This housing for a three-jaw air gripper holds a cylinder at up to 0.7 MPa (proof 1.05) and guides three jaws 120° apart, 600 a year, in dry workshop air. Heights from its underside: jaw soles at 22.5 mm, feet 16.95 by 8.95, necks 10.5 wide, travel 6, tipping moment 12 N·m; a 42 mm piston stopping at 13.5; its 11.92 mm rod, whose head at 22.5 is a three-armed wedge, 28 mm across, with its arms in line with the jaws; and, at 37.5, a cover with M3 screws on a 25 mm circle. Midway between jaws come M5 mounting screws on a 56 mm circle, each flanked at 35° by two M3 cap screws on 54; the cap has a 42.74 mm spigot 3.8 high, a 3 mm dowel on the same 54 mm circle, 48° from one mounting screw, and two air ports 26 mm out, 8.5 to each side of the next mounting screw past the dowel; O-rings seal the rod (12 by 1.5 mm), the spigot (42 by 1.5) and these two ports (4 by 1); add M5 air fittings, 6.5 mm switches under the jaws (M3 bracket screws 14 apart, at 11.5) and spring pushers (8 mm seats, M3 threads, 19 out, 5 aside).

Sliding jaws, a moving piston and a rod all need hard surfaces in a light housing. I use 7075-T6, turned and milled from bar, then hard anodised. At 600 a year a casting tool would not pay, as every fit needs cutting anyway.

The T-slots are cut straight into the body: 17 by 9 mm at the foot, with 6 mm thick lips 11 mm apart. The tipping moment then needs no rails or rail screws.

The bore is 20 mm deep and leaves a roof of 2.1 mm under the slots' reliefs. That is too short to guide a rod, so an 18 mm boss hangs down to 13.5 mm. It makes the rod's hole 8.6 mm long, of which the rod seal's 1.8 mm groove and two 0.3 mm chamfers leave 6.2 mm of guide, and it stops the piston.

Flats 32 mm from the axis give the air fittings a square face. The mounting screws sit in open pockets 20 mm above the underside, where a key reaches them from above.

CAD program (FreeCAD, mm):

```python
"""Body."""

import math
import FreeCAD as App
import Part
from FreeCAD import Vector

JAWS, FIRST_JAW_ANGLE = 3, 90
JAW_ANGLES = [FIRST_JAW_ANGLE + n * 360 / JAWS for n in range(JAWS)]
SECTOR_ANGLES = [(a + 180) % 360 for a in JAW_ANGLES]  # the flats, each opposite a jaw
LABEL_ANGLE, PORT_ANGLE = SECTOR_ANGLES[:2]
EDGE = 0.3  # broken edges
DRILL_POINT = 140
PITCH = {2.5: 0.45, 3: 0.5, 4: 0.7, 5: 0.8}  # ISO metric coarse
BODY_D, BODY_H, BODY_CHAMFER = 69, 37.5, 0.8
FLAT_R = 32
FACET_H, FACET_ANGLE = 13, 30
SLOT_DEPTH, SLOT_W, SLOT_H, LIP_GAP = 15, 17, 9, 11
RELIEF_W, RELIEF_DEPTH = 10, 0.4
SWITCH_FLAT_H, SWITCH_GROOVE_W = 16, 8
BRACKET_PITCH, BRACKET_Z = 14, 11.5  # two M3 threads for a switch bracket
MOUNT_PCD, MOUNT_HOLE_D = 56, 5.5  # for three ISO 4762 M5 screws
MOUNT_POCKET_W, MOUNT_SEAT_Z = 10, 20
PUSHER_R, PUSHER_OFFSET, PUSHER_HOLE_D = 19, 5, 8  # seats and M3 threads for an optional spring pusher
PUSHER_HOLE_DEPTH = 14
M3_MOUTH_D = 4.2
M3_THREAD_DEPTH, M3_DRILL_DEPTH = 7.5, 9
BORE_D, ROD_D = 42, 12  # H8 before coating
BORE_DEPTH, BOSS_Z, BOSS_D = 20, 13.5, 18  # the rod guide runs in a boss that hangs from the roof
BORE_MOUTH_D, BORE_MOUTH_DEPTH, BORE_LEAD = 42.8, 4.2, 0.9  # centres the cap; the piston's seal passes it untouched
ROD_GROOVE_Z, ROD_GROOVE_W, ROD_GROOVE_D = 17, 1.8, 14.5
CAP_SEAT_D, CAP_SEAT_DEPTH = 46.6, 1.15
WEDGE_WELL_D = 16  # level with the reliefs, which drain it into the switch grooves
PORT_M, PORT_OFFSET, PORT_MOUTH_D = 5, 8.5, 5.4  # M5 x 0.8 air ports, each in a flat face 8.5 across for its gasket
PORT_THREAD_DEPTH, PORT_DRILL_DEPTH = 4.5, 7.5
OPEN_PORT_Z, CLOSE_PORT_Z = 5, 17.5
PASSAGE_D, PASSAGE_DEPTH, RISER_R = 2, 14, 26
PASSAGE_SLOPE = 9  # down into the bore's mouth and up to its roof, so that neither seal nor wear ring crosses a hole
PORT_SEAT_D = 6  # holds a port seal by its rim
DOWEL_HOLE_D, DOWEL_HOLE_DEPTH = 3.06, 5.5  # reamed; with its coat a slip fit of 0.03
DOWEL_DRILL_D, DOWEL_DRILL_DEPTH = 2.85, 6
CAP_SCREW_PCD = 54
CAP_SCREW_SPREAD = 35
DOWEL_SPREAD = 48  # at this angle the body has no other hole, so the cap goes on one way only
FACE_SEAT_DEPTH = 0.8  # for O-rings of 1 mm cord
COVER_SCREW_PCD = 25
SCREW_M = 3
SCREW_HOLE_D = 3.4
FACET_R = FLAT_R - FACET_H * math.tan(math.radians(FACET_ANGLE))
SLOT_FLOOR_Z = BODY_H - SLOT_DEPTH
WEDGE_FLOOR_Z = SLOT_FLOOR_Z - RELIEF_DEPTH
SWITCH_MOUTH_R = math.sqrt(BODY_D ** 2 - SWITCH_GROOVE_W ** 2) / 2 - EDGE  # where the groove's edges are broken
PORTS = ((-PORT_OFFSET, OPEN_PORT_Z), (PORT_OFFSET, CLOSE_PORT_Z))
ORIGIN, UP, DOWN = Vector(0, 0, 0), Vector(0, 0, 1), Vector(0, 0, -1)


def polar(angle, r, side=0.0, z=0.0):
    """The point r out along the direction angle, side to the left of it, at height z."""
    return App.Rotation(UP, angle).multVec(Vector(r, side, z))


CAP_SCREW_PLACES = [polar(a + way * CAP_SCREW_SPREAD, CAP_SCREW_PCD / 2) for a in SECTOR_ANGLES for way in (-1, 1)]
COVER_SCREW_PLACES = [polar(a, COVER_SCREW_PCD / 2) for a in SECTOR_ANGLES]
MOUNT_PLACES = [polar(a, MOUNT_PCD / 2) for a in SECTOR_ANGLES]
PUSHER_HOLE_PLACES = [polar(a, PUSHER_R, PUSHER_OFFSET) for a in SECTOR_ANGLES]
PUSHER_THREAD_PLACES = [polar(a, PUSHER_R, -PUSHER_OFFSET) for a in SECTOR_ANGLES]
RISER_PLACES = [polar(PORT_ANGLE, RISER_R, side) for side, _ in PORTS]
DOWEL_PLACE = polar(LABEL_ANGLE + DOWEL_SPREAD, CAP_SCREW_PCD / 2)
PASSAGES = [(polar(PORT_ANGLE, FLAT_R, side, z), polar(PORT_ANGLE, 1, 0, way * math.tan(math.radians(PASSAGE_SLOPE))))
            for (side, z), way in zip(PORTS, (1, -1))]


def polygon(points):
    """The face within these points."""
    return Part.Face(Part.makePolygon([*points, points[0]]))


def around(shape, angles):
    """Copies of a shape that is drawn along x, turned to these angles."""
    return [shape.rotated(ORIGIN, UP, a) for a in angles]


def placed(hole, place, z_dir):
    """A copy of the hole with its mouth at place, looking along z_dir."""
    return hole.transformed(App.Placement(place, App.Rotation(UP, z_dir)).toMatrix())


def on_level(hole, places, z, way=1):
    """Copies of the hole at these places at height z that look up (way 1) or down (-1)."""
    return [placed(hole, Vector(p.x, p.y, z), Vector(0, 0, way)) for p in places]


def both_sides(half):
    """A closed outline from its right half."""
    return [*half, *((-x, y) for x, y in reversed(half))]


def open_slot(half, z, height):
    """The room of an upright slot along x with a round inner end; half is one wall as (side, r), from the round end outward."""
    side, r = half[0]
    end = Part.Arc(Vector(r, -side, z), Vector(r - side, 0, z), Vector(r, side, z)).toShape()
    walls = Part.makePolygon([Vector(x, y, z) for y, x in both_sides(half)])
    return Part.Face(Part.Wire([*walls.Edges, end])).extrude(Vector(0, 0, height))


def drilled(d, depth, mouth_d=None, wider=None):
    """The room of a blind hole down from z = 0, with drill point, chamfer and a wider part (size, depth) that is tapped or reamed."""
    wide, wide_depth = wider or (d, None)
    outline = [(0, 0), ((mouth_d or wide) / 2, 0)]
    if mouth_d:
        outline.append((wide / 2, (wide - mouth_d) / 2))
    if wider:
        outline += [(wide / 2, -wide_depth), (d / 2, -wide_depth)]
    outline += [(d / 2, -depth), (0, -depth - d / 2 / math.tan(math.radians(DRILL_POINT / 2)))]
    return polygon([Vector(x, 0, z) for x, z in outline]).revolve(ORIGIN, UP, 360)


def tapped(size, thread_depth, drill_depth, mouth_d):
    return drilled(size - PITCH[size], drill_depth, mouth_d, (size, thread_depth))


r = BODY_D / 2
m3_hole = tapped(SCREW_M, M3_THREAD_DEPTH, M3_DRILL_DEPTH, M3_MOUTH_D)
screw_hole = tapped(SCREW_M, M3_THREAD_DEPTH, M3_DRILL_DEPTH, SCREW_HOLE_D)
port = tapped(PORT_M, PORT_THREAD_DEPTH, PORT_DRILL_DEPTH, PORT_MOUTH_D)
passage = drilled(PASSAGE_D, PASSAGE_DEPTH)
risers = [drilled(PASSAGE_D, z) for _, z in PORTS]
dowel_hole = drilled(DOWEL_DRILL_D, DOWEL_DRILL_DEPTH, DOWEL_HOLE_D + 2 * EDGE, (DOWEL_HOLE_D, DOWEL_HOLE_DEPTH))

# Turned blank with the cylinder, the rod boss and the seats of two seals
body = polygon([Vector(x, 0, z) for x, z in (
    (CAP_SEAT_D / 2, 0), (r - BODY_CHAMFER, 0), (r, BODY_CHAMFER), (r, BODY_H - BODY_CHAMFER), (r - BODY_CHAMFER, BODY_H),
    (ROD_D / 2, BODY_H), (ROD_D / 2, ROD_GROOVE_Z + ROD_GROOVE_W), (ROD_GROOVE_D / 2, ROD_GROOVE_Z + ROD_GROOVE_W),
    (ROD_GROOVE_D / 2, ROD_GROOVE_Z), (ROD_D / 2, ROD_GROOVE_Z),
    (ROD_D / 2, BOSS_Z + EDGE), (ROD_D / 2 + EDGE, BOSS_Z), (BOSS_D / 2, BOSS_Z), (BOSS_D / 2, BORE_DEPTH),
    (BORE_D / 2, BORE_DEPTH), (BORE_D / 2, BORE_MOUTH_DEPTH + BORE_LEAD), (BORE_MOUTH_D / 2, BORE_MOUTH_DEPTH),
    (BORE_MOUTH_D / 2, CAP_SEAT_DEPTH + EDGE), (BORE_MOUTH_D / 2 + EDGE, CAP_SEAT_DEPTH), (CAP_SEAT_D / 2, CAP_SEAT_DEPTH),
)]).revolve(ORIGIN, UP, 360)

# Flats and facets between the jaws
flat = polygon([Vector(x, -r, z) for x, z in (
    (FLAT_R, 0), (BODY_D, 0), (BODY_D, BODY_H), (FACET_R, BODY_H), (FLAT_R, BODY_H - FACET_H))]).extrude(Vector(0, 2 * r, 0))
body = body.cut(around(flat, SECTOR_ANGLES))

# T-slots, relieved along the middle of the floor
t_slot = polygon([Vector(0, y, SLOT_FLOOR_Z + z) for y, z in both_sides([
    (RELIEF_W / 2, -RELIEF_DEPTH), (RELIEF_W / 2, 0), (SLOT_W / 2, 0), (SLOT_W / 2, SLOT_H), (LIP_GAP / 2 + EDGE, SLOT_H),
    (LIP_GAP / 2, SLOT_H + EDGE), (LIP_GAP / 2, SLOT_DEPTH - EDGE), (LIP_GAP / 2 + EDGE, SLOT_DEPTH)])]).extrude(Vector(BODY_D, 0, 0))
body = body.cut(around(t_slot, JAW_ANGLES))

# Well for the wedge
body = body.cut(Part.makeCylinder(WEDGE_WELL_D / 2, BODY_H, Vector(0, 0, WEDGE_FLOOR_Z)))
body = body.cut(Part.makeCone(ROD_D / 2, ROD_D / 2 + EDGE, EDGE, Vector(0, 0, WEDGE_FLOOR_Z - EDGE)))

# Flat, groove and bracket threads for a proximity switch under each jaw
switch_flat = Part.makeBox(r, r, SWITCH_FLAT_H, Vector(FLAT_R, -r / 2, 0))
body = body.cut(around(switch_flat, JAW_ANGLES))
half = SWITCH_GROOVE_W / 2
switch_groove = open_slot(
    [(half, FLAT_R), (half, SWITCH_MOUTH_R), (half + EDGE, SWITCH_MOUTH_R + EDGE), (half + EDGE, BODY_D)], 0, SLOT_FLOOR_Z)
body = body.cut(around(switch_groove, JAW_ANGLES))
body = body.cut([placed(m3_hole, polar(a, FLAT_R, way * BRACKET_PITCH / 2, BRACKET_Z), polar(a, 1))
                 for a in JAW_ANGLES for way in (-1, 1)])

# Pockets and holes for the mounting bolts
mount_pocket = open_slot([(MOUNT_POCKET_W / 2, MOUNT_PCD / 2), (MOUNT_POCKET_W / 2, BODY_D)], MOUNT_SEAT_Z, BODY_H)
body = body.cut(around(mount_pocket, SECTOR_ANGLES))
mount_sink = Part.makeCone(MOUNT_POCKET_W / 2 + EDGE, MOUNT_POCKET_W / 2, EDGE, ORIGIN, DOWN)
body = body.cut(on_level(mount_sink, MOUNT_PLACES, BODY_H))
mount_hole = Part.makeCylinder(MOUNT_HOLE_D / 2, BODY_H, ORIGIN, DOWN)
body = body.cut(on_level(mount_hole, MOUNT_PLACES, BODY_H))

# Top face: pusher seats and threads, cover threads
pusher_hole = Part.makeCylinder(PUSHER_HOLE_D / 2, PUSHER_HOLE_DEPTH, ORIGIN, DOWN).fuse(
    Part.makeCone(PUSHER_HOLE_D / 2 + EDGE, PUSHER_HOLE_D / 2, EDGE, ORIGIN, DOWN))
body = body.cut(on_level(pusher_hole, PUSHER_HOLE_PLACES, BODY_H))
body = body.cut(on_level(m3_hole, PUSHER_THREAD_PLACES, BODY_H))
body = body.cut(on_level(screw_hole, COVER_SCREW_PLACES, BODY_H))

# Underside: cap threads and dowel hole
body = body.cut(on_level(screw_hole, CAP_SCREW_PLACES, 0, -1))
body = body.cut(on_level(dowel_hole, [DOWEL_PLACE], 0, -1))

# Air: side ports, passages to both ends of the cylinder, risers from the base ports with the seats of their seals
body = body.cut([placed(port, polar(PORT_ANGLE, FLAT_R, side, z), polar(PORT_ANGLE, 1)) for side, z in PORTS])
body = body.cut([placed(passage, place, z_dir) for place, z_dir in PASSAGES])
for place, riser in zip(RISER_PLACES, risers):
    body = body.cut(placed(riser, place, DOWN))
    body = body.cut(Part.makeCylinder(PORT_SEAT_D / 2, FACE_SEAT_DEPTH, place))

result = body.removeSplitter()
Part.show(result)
```
